- Holds motor, front shaft bearing and gear of a robot's shoulder drive on one axis, and passes the gear's reaction of up to 600 N m into a casting.
- Datum: the gear's rear face, z toward the output.
- Gear: its brim is 170 mm across with a 136 mm centring bore. Its flexible cup is 100 mm inside and the wave generator starts at z = 30, with a recess 64 mm across and 6 mm deep. Four M3 threads on a 158 mm circle may hold it during assembly; they start at z = 4, in the gear's bearing ring, behind clearance holes in the brim. It is greased.
- Casting: seat at z = -7, 140 mm bore, twelve M6 screws on a 158 mm circle. A 4 mm dowel on the same circle, midway between two screws, stands 5 mm out of the seat.
- Stator: 85 × 32 mm, windings 5.5 mm longer at each end; its plug stands outside it at the back.
- In front: a 40 × 52 × 7 mm bearing with wave spring and snap ring, and a 45 × 52 × 4 mm seal.
- Behind: a plate centred in the stator's bore, with four M3 screws on a 92 mm circle.
- 800 a year.

Nearly every face is round and must share one axis, so the housing is turned from 6061-T6 bar, then drilled and milled. The bearing's 52 mm bore and the gear's 136 mm spigot are finished in one clamping, because their offset would load the gear's teeth.

To keep the drive short, the motor reaches into the gear. A 98 mm hump enters the flexible cup with 1 mm of clearance all round and holds the stator's front end; its wall is about 6.5 mm. A 60 mm nose carries bearing, spring, snap ring and seal in one plain bore, and ends 2 mm short of the recess floor. The whole piece is 59 mm long.

The flange is 7 mm thick. At 600 N m each M6 screw's share is 600 / (12 × 0.079) = 633 N, carried by friction. Four sunk M3 screws hold the gear until the drive is mounted. An O-ring groove under the brim keeps the grease in, and a notch at the back clears the motor's plug.

CAD program (CadQuery, mm):

```python
"""Motor housing 40."""

import cadquery as cq

PITCH = {2.5: 0.45, 3: 0.5, 4: 0.7, 5: 0.8, 6: 1, 12: 1.75}
CLEAR = {2.5: 2.9, 3: 3.4, 4: 4.5, 5: 5.5, 6: 6.6, 12: 14}
HEAD_D = {2.5: 4.5, 3: 5.5, 4: 7, 5: 8.5, 6: 10, 12: 18}
DOWEL = 4
DOWEL_PLAY = 0.03
GEAR_PLAY = 0.004  # off the three spigots that centre a gear
MOUTH_PLAY = 0.1  # off the large spigot of a motor housing
BOND = 0.06  # on the diameter of each bonded seat
LEAD_IN = 0.5
BEARING_W, BEARING_SECTION, SPRING_H = 7, 6, 1
SEAL_W = 4
SNAP_RING, SNAP_GROOVE, BORE_GROOVE = (2.3, 1.5), (0.5, 1.6), 0.6  # radial and axial sizes, as DIN 9927; depth in a bore, as DIN 9928
HOUSING_WALL = 7
PILOT_H = 3
SPIGOT_H = 1.5
GROOVE_W = 1.5
GROOVE_DEPTH = 0.75
NOTCH = 11
PLATE_THREAD = 8
HEAD_ROOM = 0.5  # round and over a sunk screw's head

# Motor
motor_d = 85
coil = 5.5
journal = 40  # rotor shaft
body_r = motor_d / 2 + HOUSING_WALL
post_r = (motor_d + HOUSING_WALL) / 2
seat_r = journal / 2 + BEARING_SECTION

# Gear. z = 0 is the back of the flexspline's brim.
screw, screws = 6, 12  # thread and number of the screws in brim, circular spline and flange
pitch_d = 102
brim = 4
ring_d, ring_pcd = 170, 158  # crossed roller bearing
race_d = 140
ring_h = 26
stack = 32
z_stack = 14  # the front of the stator's stack
recess = 6  # in the back of the wave generator, for the motor housing's nose
z_ring = brim + ring_h - 1
z_spline = brim + ring_h
z_nose = z_spline + recess - 2
z_spring = z_nose - SEAL_W - SNAP_RING[1] - SPRING_H
z_bearing = z_spring - BEARING_W
z_back = z_stack - stack - coil - 1.5
brim_r = race_d / 2 - 2
hump_r = pitch_d / 2 - 2  # of the motor housing, inside the flexspline
brim_groove = brim_r + 2

# Flange
sink = z_ring  # of the flexspline's brim
flange_d, flange_pcd = ring_d, ring_pcd
flange_h = 36  # depth of its seat
spigot_d = 140
under = sink - flange_h


def drill(r, count, first, d, z0, z1):
    """Holes from height z0 to z1, spread over a circle of radius r."""
    return cq.Workplane("XY", origin=(0, 0, z0)).polarArray(r, first, 360, count).circle(d / 2).extrude(z1 - z0)


# About the gear's seat. Its nose reaches into the flexspline. Front bearing and seal share one plain bore,
# which is finished together with the brim's spigot.
spigot = (spigot_d - MOUTH_PLAY) / 2
stator = (motor_d + BOND) / 2
ceiling = z_stack + coil + 1
pilot = brim_r - GEAR_PLAY / 2
nose = min(seat_r + 4, hump_r)
outside = [
    (nose - LEAD_IN, z_nose),
    (nose, z_nose - LEAD_IN),
    (nose, ceiling + 5),
    (hump_r, ceiling + 5),
    (hump_r, SPIGOT_H),
    (pilot - LEAD_IN, SPIGOT_H),
    (pilot, SPIGOT_H - LEAD_IN),
    (pilot, 0),
    (flange_d / 2, 0),
    (flange_d / 2, under),
    (spigot, under),
    (spigot, under - PILOT_H + LEAD_IN),
    (spigot - LEAD_IN, under - PILOT_H),
    (body_r, under - PILOT_H),
    (body_r, z_back),
]
inside = [
    (seat_r + LEAD_IN, z_nose),
    (seat_r, z_nose - 1),
    (seat_r, z_bearing + LEAD_IN),
    (seat_r + LEAD_IN, ceiling),
    (stator - 1.5, ceiling),
    (stator - 1.5, z_stack),
    (stator, z_stack),
    (stator, z_back + LEAD_IN),
    (stator + LEAD_IN, z_back),
]
body = cq.Workplane("XZ").polyline(outside + inside[::-1]).close().revolve(360, (0, 0, 0), (0, 1, 0))

# Groove for the ring that the wave spring bears on
nose_groove = (
    cq.Workplane("XY", origin=(0, 0, z_nose - SEAL_W - SNAP_GROOVE[1]))
    .circle(seat_r + BORE_GROOVE)
    .extrude(SNAP_GROOVE[1])
)
body = body.cut(nose_groove)

# Four small screws, sunk in the back of the flange, hold a sunk gear until its drive is mounted.
keeper_heads = under + 3 + HEAD_ROOM
body = body.cut(drill(ring_pcd / 2, 4, 540 / screws, CLEAR[3], 0, under))
body = body.cut(drill(ring_pcd / 2, 4, 540 / screws, HEAD_D[3] + 2 * HEAD_ROOM, keeper_heads, under))

groove = (
    cq.Workplane("XY")
    .circle(brim_groove + GROOVE_W / 2)
    .circle(brim_groove - GROOVE_W / 2)
    .extrude(-GROOVE_DEPTH)
)
body = body.cut(groove)

body = body.cut(drill(flange_pcd / 2, screws, 0, CLEAR[screw], sink, under))
body = body.cut(drill(flange_pcd / 2, 1, 180 / screws, DOWEL + DOWEL_PLAY, sink, under))

# Threads for the motor plate, with their core holes three pitches deeper
z_thread = z_back + PLATE_THREAD
body = body.cut(drill(post_r, 4, 22.5, 3, z_back, z_thread))
body = body.cut(drill(post_r, 4, 22.5, 3 - PITCH[3], z_thread, z_thread + 3 * PITCH[3]))

notch_y = body_r + 2
notch_reach = notch_y - (motor_d / 2 - 0.5)
socket_notch = (
    cq.Workplane("XY", origin=(0, 0, z_back))
    .center(0, notch_y)
    .slot2D(2 * notch_reach + NOTCH, NOTCH, 90)
    .extrude(z_stack - stack - z_back)
)
body = body.cut(socket_notch)

result = body
```
